- Bottom plate of a small mast that carries two spinning lidars, 0.83 kg each, on a survey float.
- Datum: centre of the mast on the top face of its base; x aft, z up.
- Base: flat, 12 mm thick, with 5.5 mm holes at x -8 and 38, y ±46. At x 8, y ±46 it has a round hole and a slot for 4 mm dowels, 6 mm deep or more.
- Mast sides: inner faces at y ±56. Their lower edges are level from x 48 to -30, then rise forward at 16° to x -92.
- The mast comes off and must return to the same place, so the lidars keep their calibration.
- Sewage splash. Five a year.

Repeatable position matters more than strength here, since two lidars weigh only 16 N.

The floor is 5 mm 5052-H32, laser-cut. That thickness holds half of a 10 mm dowel and leaves the other half standing out to enter the base. The two dowel holes are 3.97 mm, a press fit, and are reamed after the mast is welded, so welding can't shift them. They are 92 mm apart, nearly the full width between the sides, which makes the least of any play.

Four 5.5 mm holes match the base. They stand around the dowels, so the bolts pull the faces flat where the position is set.

The plate is 112 mm wide and fits between the sides. Its forward part is bent up 16° over an 8 mm inside radius and follows their lower edges to x -92.

CAD program (build123d, mm):

```python
"""Mast floor."""

import math
from build123d import *

def cos(degrees):
    return math.cos(math.radians(degrees))


def tan(degrees):
    return math.tan(math.radians(degrees))


def corners_of(length, width, x=0, y=0):
    """The four corners of a rectangle about x, y."""
    return [(x + i * length / 2, y + j * width / 2) for i in (-1, 1) for j in (-1, 1)]


SIDES = (-1, 1)  # port, starboard
SKIN, PLATE, BEND_R = 2.5, 5, 2.5
CLEAR = {3: 3.4, 4: 4.5, 5: 5.5, 6: 6.6}
MAST_W = 122
MAST_L = 96
MAST_KNEE = -30
MAST_TOE = -92
TOE_ANGLE = 16
TOE_BEND_R = 8
MAST_BOLTS, MAST_DOWELS = corners_of(46, 92, x=15), [(8, s * 46) for s in SIDES]
DOWEL_SEAT = 3.97


def profile(plane, points):
    """A sketch of straight lines; a point's third number rounds that corner."""
    with BuildSketch() as sketch:
        Polygon(*[p[:2] for p in points], align=None)
        for p in points:
            if len(p) > 2:
                fillet(sketch.vertices().sort_by_distance((*p[:2], 0))[0], p[2])
    return plane * sketch.sketch


def panel(plane, points, t):
    """A flat of sheet that lies on the plane."""
    with BuildPart() as flat:
        extrude(profile(plane, points), amount=t, dir=plane.z_dir)
    return flat.part


def bend(plane, a, b, angle, t=SKIN, r=BEND_R):
    """The bend on the edge a-b of a flat that lies on the plane, left of that edge, and the plane of the flange
    beyond it, whose x runs from b back to a."""
    a, b, up = plane.from_local_coords(a), plane.from_local_coords(b), plane.z_dir
    hinge = Axis(b + up * (t + r), a - b)
    corner = Solid.revolve(Face(Wire.make_polygon([a, b, b + up * t, a + up * t])), angle, hinge)
    turned = up.rotate(Axis((0, 0, 0), a - b), angle)
    return corner, Plane(hinge.position - turned * (t + r), x_dir=a - b, z_dir=turned)


def flange(plane, a, b, angle, width, t=SKIN, r=BEND_R):
    """A bend with a plain strip beyond it."""
    corner, beyond = bend(plane, a, b, angle, t, r)
    length = math.dist(a, b)
    return [corner, panel(beyond, [(0, 0), (length, 0), (length, width), (0, width)], t)]


half, run = MAST_W / 2 - PLATE, (TOE_BEND_R + PLATE) * tan(TOE_ANGLE / 2)
knee = [(MAST_KNEE + run, half), (MAST_KNEE + run, -half)]
with BuildPart() as floor:
    add(panel(Plane.XY, [*knee, (MAST_L / 2, -half), (MAST_L / 2, half)], PLATE))
    add(flange(Plane.XY, *knee, TOE_ANGLE, (MAST_KNEE - MAST_TOE) / cos(TOE_ANGLE) - run, PLATE, TOE_BEND_R))
    with Locations(MAST_BOLTS):
        Hole(CLEAR[5] / 2)
    with Locations(MAST_DOWELS):
        Hole(DOWEL_SEAT / 2)

result = floor.part
```
